Please design the rotor shaft of a disc player's motor. Measure from its rear end.

Two oil-soaked bronze bushes, bore 2.02, support it from 0 to 2 mm and from 18.3 to 20.3. Its rear end also carries the thrust, on a flat polyester disc. The output end stands 6.6 mm beyond the front bush; customers press turntables for a nominal 2 mm shaft onto it.

Between the bushes it carries a steel core, bore 1.97, from 9.25 to 14.75, and plastic parts with bores of 1.95 and 1.98. All of them are pressed on and must not slip.

A belt pulls 2 N sideways at the tip. A thumb pushes a turntable on with 30 N. Torque reaches 3.6 mN m, and it turns at 2,800 rpm either way in dry indoor air. We need 2,000,000 a year.

Every mating part works on one diameter, so the shaft is plain from end to end: 1.99 mm, 26.9 mm long. With no steps or flats it can be ground through-feed, and it runs in the bushes with 0.03 of play.

Stainless 420 needs no plating and hardens to about 52 HRC, so it keeps its surface in the bronze and when parts are pressed on. It is cut from wire with both ends formed, then hardened, ground and polished.

Belt pull acts 7.6 mm from the front bush's middle: 2 × 7.6 / 0.77 mm³ = 20 MPa, which is light for this steel.

The rear end is a dome 0.3 mm high. It touches the disc near the axis, where rubbing speed and friction torque are smallest. The 30 N push may dent the polyester there, which needs a test. A 0.25 mm radius at the tip leads turntables on.

The part in CadQuery (millimetres):

```python
"""Shaft."""

import math

import cadquery as cq

CAN_H = 18
BOSS_H = 1.5
LIP_Z = CAN_H + BOSS_H
STAKE_H = 0.6
SHAFT_D = 1.99  # a 2 mm motor shaft, for pressed turntables and pinions; plain from end to end
OUTPUT_L = 6.3
SHAFT_TIP_R = 0.25
SHAFT_CROWN = 0.3  # the domed rear end runs on the thrust disc
DISC_T = 0.2
PLATE_T = 0.6
PLATE_Z = STAKE_H
SHOULDER_Z = PLATE_Z + PLATE_T  # inner face of the motor's rear plate
POCKET_DEPTH = 2.5
DISC_Z = SHOULDER_Z - POCKET_DEPTH
SHAFT_Z = DISC_Z + DISC_T
SHAFT_L = LIP_Z + OUTPUT_L - SHAFT_Z

radius = SHAFT_D / 2
crown_r = (radius**2 + SHAFT_CROWN**2) / (2 * SHAFT_CROWN)
half_angle = math.atan2(SHAFT_CROWN, radius)  # half the angle the dome's arc spans

result = (
    cq.Workplane("XZ")
    .moveTo(0, 0)
    .threePointArc(
        (crown_r * math.sin(half_angle), crown_r * (1 - math.cos(half_angle))),
        (radius, SHAFT_CROWN),
    )
    .lineTo(radius, SHAFT_L)
    .lineTo(0, SHAFT_L)
    .close()
    .revolve(360, (0, 0), (0, 1))
    .faces(">Z")
    .edges()
    .fillet(SHAFT_TIP_R)
)
```
